At each end of a small rolling cage, a steel tube must be fixed to the centre of a wheel so that the two turn together on a 1.7 mm axle. Take the inner face of the wheel's hub as datum. The hub is 3.9 mm across there, with a 2.2 mm hole, 2.6 mm long, whose mouth opens to 2.9 mm; beyond it lies a recess 3.4 mm wide and 0.8 mm deep. The tube is 2.2 mm outside and 1.8 mm inside, and its outer end stands 4.4 mm inward of the datum. The axle inside it floats endways and must not escape. A knock puts 7.5 N across the hub. Fitting is by hand, from the inside of the wheel. Yearly need: 400,000.

One push from inside the wheel should fix it, so the plug is a PA6 snap fitting, formed between two mould halves and a side core for the tube's socket.

- The 2.2 mm neck fills the hub's hole and keeps the tube square. It is slit 0.7 mm wide, so that the 2.8 mm barb can close by 0.6 mm and pass. The head is oval, and closes to a round.
- A 3.9 mm flange bears on the hub.
- The socket is 2.3 mm wide and holds 4.3 mm of tube. Six crush ribs stand 0.1 mm tight on it. They give way instead of stretching the wall, which is only 0.6 mm thick.
- The socket's floor stops the tube and keeps the axle in.
- Behind the floor, a 1.1 mm hollow keeps the section from being solid. A 0.8 mm cross hole vents it, and pins there steady the core in the mould.

CAD program (FreeCAD, mm):

```python
"""Hub plug."""

import math
import FreeCAD as App
import Part
from FreeCAD import Vector

DRAFT = 0.7
LEAD_IN = 0.3
PLAY = 0.15
WHEEL_WALL = 1.1
RIM_X = 25.2                                    # inner face of a rim
DOME_DEPTH = 22.0
BOSS_HEIGHT = 1.5
LUG_HOLE = 2.2
HUB_BOSS_D = 3.9
HUB_RECESS = (3.4, 0.8)
FLANGE_T, NECK_D, BARB_D, TIP_D, HEAD_LENGTH = 0.7, LUG_HOLE, 2.8, 1.7, 2.0
SLIT, SLIT_MOUTH = 0.7, 1.2
NECK_LENGTH = BOSS_HEIGHT + WHEEL_WALL + PLAY
PLUG_D, PLUG_LENGTH, PLUG_VENT_D, PLUG_VENT_AT = 3.5, 8.7, 0.8, 1.8
PLUG_HOLLOW_D, PLUG_HOLLOW_END = 1.1, 1.0        # cored out behind the floor
FITTING_X = RIM_X - BOSS_HEIGHT
PLUG_X = FITTING_X + DOME_DEPTH - HUB_RECESS[1]
SEAT_PLAY, CRUSH_ANGLE, CRUSH_BLUNT = 0.1, 30, 0.05
SLEEVE_RIBS = (6, 0.1)                          # the plug's wall is thin, and the sleeve is captive on the axle
SLEEVE_D = 2.2
SLEEVE_END = 40.5


def lean(height, degrees=DRAFT):
    """How far a drafted wall moves over its height."""
    return abs(height) * math.tan(math.radians(degrees))


def both_sides(half):
    """A whole outline from its half on +x."""
    return half + [(-x, y) for x, y in reversed(half) if x]


def press_core(diameter, ribs, depth):
    """The room of a press seat from its mouth at z = 0 upward. The ribs give way, so that the socket's wall round them is hardly stretched."""
    count, tight = ribs
    bore, crest = (diameter + SEAT_PLAY) / 2, (diameter - tight) / 2
    apex = crest - CRUSH_BLUNT
    side = lean(0.5, CRUSH_ANGLE)
    outline = Part.makePolygon([Vector(apex, 0, 0), Vector(apex + 0.5, -side, 0),
                                Vector(apex + 0.5, side, 0), Vector(apex, 0, 0)])
    rib = Part.Face(outline).extrude(Vector(0, 0, depth))
    core = Part.makeCylinder(bore, depth)
    for i in range(count):
        core = core.cut(rib.rotated(Vector(0, 0, 0), Vector(0, 0, 1), i * 360 / count))
    # The seam of the inner cylinder lies between two ribs
    inner = Part.makeCylinder(crest, depth).rotated(Vector(0, 0, 0), Vector(0, 0, 1), 180 / count)
    mouth = Part.makeCone(bore + 0.1, crest - 0.05, 2 * LEAD_IN)
    return core.fuse(inner).fuse(mouth).removeSplitter()


def snap_fitting(flange, outside, length, rod, ribs, floor):
    """A socket toward -z and a split arrow head toward +z; the flange bears on z = 0, and the bore ends at -floor."""
    tip = NECK_LENGTH + HEAD_LENGTH
    points = [(0, -length), (outside / 2 - 0.15, -length), (outside / 2, 0.15 - length), (outside / 2, -FLANGE_T),
              (flange / 2 - 0.05, -FLANGE_T), (flange / 2, 0.05 - FLANGE_T), (flange / 2, 0), (NECK_D / 2, 0),
              (NECK_D / 2, NECK_LENGTH), (BARB_D / 2, NECK_LENGTH), (BARB_D / 2, NECK_LENGTH + 0.5),
              (TIP_D / 2, tip), (0, tip)]
    # Drawn on the YZ plane, so that the seam of the head falls in the slit
    profile = Part.makePolygon([Vector(0, r, z) for r, z in points + points[:1]])
    fitting = Part.Face(profile).revolve(Vector(0, 0, 0), Vector(0, 0, 1), 360)
    fitting = fitting.cut(press_core(rod, ribs, length - floor).translated(Vector(0, 0, -length)))

    # The head is oval, so that it closes to a round that passes the hole; the slit flares, so that the tips don't meet first
    x, r, z = (BARB_D - NECK_D) / 2, (NECK_D + 0.02) / 2, NECK_LENGTH
    oval = Part.Wire([
        Part.Arc(Vector(x, -r, z), Vector(x + r, 0, z), Vector(x, r, z)).toShape(),
        Part.LineSegment(Vector(x, r, z), Vector(-x, r, z)).toShape(),
        Part.Arc(Vector(-x, r, z), Vector(-x - r, 0, z), Vector(-x, -r, z)).toShape(),
        Part.LineSegment(Vector(-x, -r, z), Vector(x, -r, z)).toShape(),
    ])
    head = Part.Face(oval).extrude(Vector(0, 0, HEAD_LENGTH))
    fitting = fitting.cut(Part.makeCylinder(flange, HEAD_LENGTH, Vector(0, 0, NECK_LENGTH)).cut(head))

    bottom = 0.05
    outline = both_sides([(SLIT / 2, bottom + SLIT / 2), (SLIT / 2, NECK_LENGTH),
                          (SLIT_MOUTH / 2, tip), (SLIT_MOUTH / 2, tip + 1)])
    corners = [Vector(x, -flange, z) for x, z in outline]
    end = Part.Arc(corners[-1], Vector(0, -flange, bottom), corners[0]).toShape()
    slit = Part.Wire(Part.makePolygon(corners).Edges + [end])
    fitting = fitting.cut(Part.Face(slit).extrude(Vector(0, 2 * flange, 0)))
    return fitting.removeSplitter()


HUB_SOCKET = (HUB_BOSS_D, PLUG_D, PLUG_LENGTH, SLEEVE_D, SLEEVE_RIBS, PLUG_X - SLEEVE_END)


def plug_hollow():
    return Part.makeCylinder(PLUG_HOLLOW_D / 2, PLUG_LENGTH / 2,
                             Vector(0, 0, -PLUG_HOLLOW_END - PLUG_LENGTH / 2))


plug = snap_fitting(*HUB_SOCKET)
plug = plug.cut(plug_hollow())
vent = Part.makeCylinder(PLUG_VENT_D / 2, 2 * PLUG_D, Vector(0, -PLUG_D, -PLUG_VENT_AT), Vector(0, 1, 0))
plug = plug.cut(vent)

result = plug.removeSplitter()
Part.show(result)
```
